Behind the wok of an automatic cooking station stands a wall that keeps steam and sauce out of the service space at the rear. It also roofs that space. Datum: the middle of the bay, at counter height, on the wall's front face.

- Bay 616 mm wide between two side walls; wall top at 715; service space 152.5 mm deep. The side walls end at the rear in lips 22 mm wide, up to the same height.
- Eleven 8 mm nozzle tubes, joined in one set, pass through: six at height 693 and five at 672, each row centred, 25 mm pitch. The set's own plate, 168 mm wide and centred, is welded to the wall's front at height 638 to 712 and covers the gaps round the tubes.
- Cables in grommets for 16.5 mm holes: at (−275, 480) and (−136, 672), and through the roof at 114 across, 34.5 back.
- A shelf for a 23 kg arm is welded into the left corner at height 574 to 582, along 234 mm of this wall; peak moment 90 N·m.
- Powder feeders, 5 kg empty, are welded on top.
- Hosed daily. 400 a year.

Wall and roof are one sheet, so the edge over the wok has a bend and no seam for sauce to creep into. I use 304, 1.5 mm thick, laser-cut and bent once. The blank is about 870 × 616 mm.

The arm's shelf is the real load. Its edge runs along 234 mm of the wall, so even if this wall took all 90 N·m alone as a couple in its own plane, that would be 385 N up and down at the ends. The arm's 23 kg add 226 N, or 113 N at each end, which makes 498 N at the worse one. Sheet is stiff in that direction, and the side wall at the corner braces it the other way.

The nozzle holes are 10 mm for 8 mm tubes. One millimetre all round lets a set of eleven pre-welded tubes slide in together. The three cable holes are 16.5 mm to suit the grommets. At both rear corners the roof is notched 22 mm wide, so that it drops between the side walls' lips.

CAD program (FreeCAD, mm):

```python
"""Splash wall. x runs to the right, y to the rear and z up from the floor; the brief's datum is at (467, 628, 600)."""

import math
import FreeCAD as App
import Part
from FreeCAD import Vector

BACK = 782  # rear face of the service box
SKIN = 1.5
COUNTER_Z = 600
BAY_LEFT, BAY_RIGHT = 159, 775
SPLASH_Y, SPLASH_Z = 628, 1315
REAR_LIP = 22
LIFT_LEAD = (192, 1080)
STIR_LEAD = (331, 1272)
LEAD_HOLE = 16.5
WOK_X = 467
FEEDER_X = (461, 541, 621)
BOX_Y = (631, 694)
FEEDER_LEAD = (sum(FEEDER_X[1:]) / 2, sum(BOX_Y) / 2)  # where the feeders' cable comes up
NOZZLE_D = 8
NOZZLE_PITCH = 25
NOZZLE_ROWS = ((6, 1293), (5, 1272))
NOZZLES = [(WOK_X + NOZZLE_PITCH * (i - (count - 1) / 2), z) for count, z in NOZZLE_ROWS for i in range(count)]


def folded_sheet():
    """The bent sheet, with an inner bend radius of SKIN."""
    rear = BACK - SKIN
    bend_y, bend_z = SPLASH_Y + 2 * SKIN, SPLASH_Z - 2 * SKIN

    def at(y, z):
        return Vector(BAY_LEFT, y, z)

    def bend_middle(r):
        return at(bend_y - r * math.sqrt(0.5), bend_z + r * math.sqrt(0.5))

    top_rear, top_front = at(rear, SPLASH_Z), at(bend_y, SPLASH_Z)
    front_top, front_bottom = at(SPLASH_Y, bend_z), at(SPLASH_Y, COUNTER_Z)
    back_bottom, back_top = at(SPLASH_Y + SKIN, COUNTER_Z), at(SPLASH_Y + SKIN, bend_z)
    under_front, under_rear = at(bend_y, SPLASH_Z - SKIN), at(rear, SPLASH_Z - SKIN)
    section = [
        Part.LineSegment(top_rear, top_front),
        Part.Arc(top_front, bend_middle(2 * SKIN), front_top),
        Part.LineSegment(front_top, front_bottom),
        Part.LineSegment(front_bottom, back_bottom),
        Part.LineSegment(back_bottom, back_top),
        Part.Arc(back_top, bend_middle(SKIN), under_front),
        Part.LineSegment(under_front, under_rear),
        Part.LineSegment(under_rear, top_rear),
    ]
    wire = Part.Wire([curve.toShape() for curve in section])
    return Part.Face(wire).extrude(Vector(BAY_RIGHT - BAY_LEFT, 0, 0))


def wall_hole(d, x, z):
    return Part.makeCylinder(d / 2, SKIN + 2, Vector(x, SPLASH_Y - 1, z), Vector(0, 1, 0))


def make_splash_wall():
    cuts = []
    notch_y = BACK - 3 * SKIN - 0.5
    for x in (BAY_LEFT, BAY_RIGHT - REAR_LIP):
        cuts.append(Part.makeBox(REAR_LIP, BACK - notch_y, SKIN + 2, Vector(x, notch_y, SPLASH_Z - SKIN - 1)))
    cuts += [wall_hole(NOZZLE_D + 2, x, z) for x, z in NOZZLES]
    cuts += [wall_hole(LEAD_HOLE, x, z) for x, z in (LIFT_LEAD, STIR_LEAD)]
    cuts.append(Part.makeCylinder(LEAD_HOLE / 2, SKIN + 2, Vector(*FEEDER_LEAD, SPLASH_Z - SKIN - 1)))
    return folded_sheet().cut(cuts).removeSplitter()


result = make_splash_wall()
Part.show(result)
```
